We need a hinge pin for a small robot's foot: 60 a year, six to a robot. Distances are from the foot's outer face, inward.

The foot has two nylon cheeks, from 0 to 5 mm and from 11.1 to 16.1 mm, each with a reamed 2.0 mm bore. Between them a nylon spoke, 5.5 mm thick with a 2.0 mm bore, swings through about 120° at every step. The pin must stay put in the foot while the spoke turns on it. It goes in from the outer face, by hand tool.

The foot pulls on the spoke with up to 6 N. Nothing may be oiled, since the sole must stay clean. Nothing may stick out at the inner face, and there's free space at the outer one.

The load hardly matters: 6 N in the middle of a 6.1 mm span bends a 1.95 mm pin to about 13 MPa. The fits decide the shape.

For the first 4 mm the pin is knurled to 2.06 mm and grips the outer cheek. From there on it's 1.95 mm, so the dry spoke has 0.05 mm of play. The free part is the smaller one, and long enough for its tip to reach the far cheek before the knurl bites.

A head of 4.2 × 1.4 mm stops the pin at the outer face and gives the press something to push on. The length under the head is 15.6 mm, which ends 0.5 mm short of the inner face. A chamfered tip finds the far bore.

Free-cutting steel turns and knurls easily at this size. The pin is slender, so it's turned in short lengths with thicker stock close behind the tool, and then blackened. Blackening is usually sealed with oil, so the pins are degreased before they go into a foot.

CAD program (FreeCAD, mm):

```python
"""Ankle pin. Knurled where it is tight in the outer cheek, free in the spoke.

The foot's outer face is z = 0, and inward is -z.
"""

import FreeCAD as App
import Part
from FreeCAD import Vector

LEAD_IN = 0.3
HUB_T = 5.5
ANKLE_D = 2
PIN_PLAY, PIN_GRIP, PIN_SEAT_L = 0.05, 0.06, 4
PIN_HEAD_D, PIN_HEAD_T = 4.2, 1.4
CHEEK_T = 5
CHEEK_PLAY = 0.3
CHEEK_GAP = HUB_T + 2 * CHEEK_PLAY
FOOT_HALF = CHEEK_GAP / 2 + CHEEK_T
ANKLE_PIN_L = 2 * FOOT_HALF - 0.5

tight, free = (ANKLE_D + PIN_GRIP) / 2, (ANKLE_D - PIN_PLAY) / 2
profile = Part.makePolygon([
    Vector(0, 0, -ANKLE_PIN_L),
    Vector(free - LEAD_IN, 0, -ANKLE_PIN_L),
    Vector(free, 0, LEAD_IN - ANKLE_PIN_L),
    Vector(free, 0, -PIN_SEAT_L - LEAD_IN),
    Vector(tight, 0, -PIN_SEAT_L),
    Vector(tight, 0, 0),
    Vector(PIN_HEAD_D / 2, 0, 0),
    Vector(PIN_HEAD_D / 2, 0, PIN_HEAD_T - LEAD_IN),
    Vector(PIN_HEAD_D / 2 - LEAD_IN, 0, PIN_HEAD_T),
    Vector(0, 0, PIN_HEAD_T),
    Vector(0, 0, -ANKLE_PIN_L),
])
pin = Part.Face(profile).revolve(Vector(0, 0, 0), Vector(0, 0, 1), 360)

result = pin
Part.show(result)
```
